A 15 kg mower climbs wet 35° lawns, and its two rear tyres also hold it sideways. z runs outward from the motor's inboard face.

The plastic rim is 148.6 mm across at z 2.5 and 147 at z 65. It has ten keys, 36° apart, 1.4 mm high, 4.4 mm wide inboard and 2.8 outboard. A flange of 77 mm radius closes it inboard of z 2.5. Its outer face lies at z 65. A hubcap's edge, from radius 58.8 to 61, stands 3 mm above that face; outside radius 61 there is free room up to z 75.

The rolling radius is 85 mm, within 2. The wheel drives with 5 N m at peak and carries up to 150 N. The tyre is fitted by hand, without glue, and lives in sun and rain. We make 100,000 a year.

Grip on wet grass comes from edges that sink in, forward and sideways. The tyre therefore has two rows of ten lugs, 6 mm high, staggered by half a pitch so that one row bites while the other passes. They taper to 3.4 mm at the tip. Five small grooves between the lugs break up each shoulder.

EPDM stands sun and rain. The tyre is pressed in a mould parted between the two rows, and is stretched off the core.

Its bore is 1.6 mm smaller in radius than the rim, a stretch of 2 %, and slots with 0.1 mm of play at each side take the keys. The slots are 3.1 mm deep in the free tyre, so about 1.6 mm stays open above each key once it is fitted; the keys drive by their flanks, which bear over their full 1.4 mm. The tread's base is at 79 mm radius when free. Rubber keeps its volume, so once fitted the lugs reach about 86 mm, within the limit.

A 3 mm lip turns in over the rim's outer face and under the hubcap's edge, so the tyre cannot walk off outward.

The model, in CadQuery:

```python
"""Rear tyre."""

import cadquery as cq


WHEEL_R = 85
WALL = 3
MOTOR_FACE = 62
WEB = MOTOR_FACE + WALL
TREAD_R, TYRE_Z, LUGS, FIRST_LUG = 79, (2.5, 72), 10, 16
RIM_R, TYRE_STRETCH = (74.3, 73.5), 1.6


def around(shape, count, start=0):
    solid = shape.val()
    return cq.Workplane().newObject(
        [solid.rotate((0, 0, 0), (0, 0, 1), start + 360 * k / count) for k in range(count)]
    )


def tyre_keys(play):
    """Ribs on the rim that the tyre is keyed on"""
    z0, z1 = TYRE_Z[0] - 1, WEB
    depth = 2.2 + 1.4 + play
    key = (
        cq.Workplane("XY", origin=(RIM_R[0] - 2.2 + depth / 2, 0, z0))
        .rect(depth, 2 * (2.2 + play))
        .workplane(offset=z1 - z0)
        .center(RIM_R[1] - RIM_R[0], 0)
        .rect(depth, 2 * (1.4 + play))
        .loft(ruled=True)
    )
    return around(key, LUGS, FIRST_LUG)


def lug(a, b):
    tip = WHEEL_R - 0.05
    root = cq.Sketch().rect(8.8, b - a).vertices().fillet(1)
    top = cq.Sketch().rect(3.4, b - a - 5).vertices().fillet(1)
    return (
        cq.Workplane("YZ", origin=(TREAD_R - 3, 0, (a + b) / 2))
        .placeSketch(root, top.moved(cq.Location((0, 0, tip - TREAD_R + 3))))
        .loft(ruled=True)
    )


def make_rear_tyre():
    """Drawn free: the rim stretches its bore by 2%, and the hubcap's edge keeps its lip in, without a squeeze."""
    (z0, z1), middle, pitch = TYRE_Z, sum(TYRE_Z) / 2, 360 / LUGS
    notches = [(k - 2) * 4.4 + pitch / 2 for k in range(5)]
    outer = (
        cq.Workplane("XZ")
        .polyline([
            (TREAD_R - 1.5, 54), (TREAD_R + 1, 54), (TREAD_R + 1, z1 + 1),
            (71.5, z1 + 1), (71.5, z1 - 1.2), (TREAD_R - 1.5, z1 - 5),
        ])
        .close()
        .extrude(1.1, both=True)
    )
    inner = (
        cq.Workplane("XY")
        .box(2.5, 2.2, 20 - (z0 - 1), centered=(False, True, False))
        .translate((TREAD_R - 1.5, 0, z0 - 1))
    )
    tyre = (
        cq.Workplane("XZ")
        .moveTo(RIM_R[0] - TYRE_STRETCH, z0)
        .lineTo(TREAD_R - 2, z0)
        .tangentArcPoint((2, 2))
        .lineTo(TREAD_R, z1 - 5)
        .tangentArcPoint((-5, 5))
        .lineTo(61.2 + 1.5, z1)
        .tangentArcPoint((-1.5, -1.5))
        .lineTo(61.2, WEB + WALL)
        .lineTo(56, WEB + WALL)
        .lineTo(56, WEB)
        .lineTo(RIM_R[1] - TYRE_STRETCH, WEB)
        .close()
        .revolve(360, (0, 0, 0), (0, 1, 0))
    )
    tyre = tyre.union(around(lug(middle + 0.5, z1 - 0.6), LUGS, FIRST_LUG))
    tyre = tyre.union(around(lug(z0 + 0.5, middle - 0.5), LUGS, FIRST_LUG + pitch / 2))
    for turn in notches:
        tyre = tyre.cut(around(outer, LUGS, FIRST_LUG + turn))
        tyre = tyre.cut(around(inner, LUGS, FIRST_LUG + turn + pitch / 2))
    return tyre.cut(tyre_keys(0.1))


result = make_rear_tyre()
```
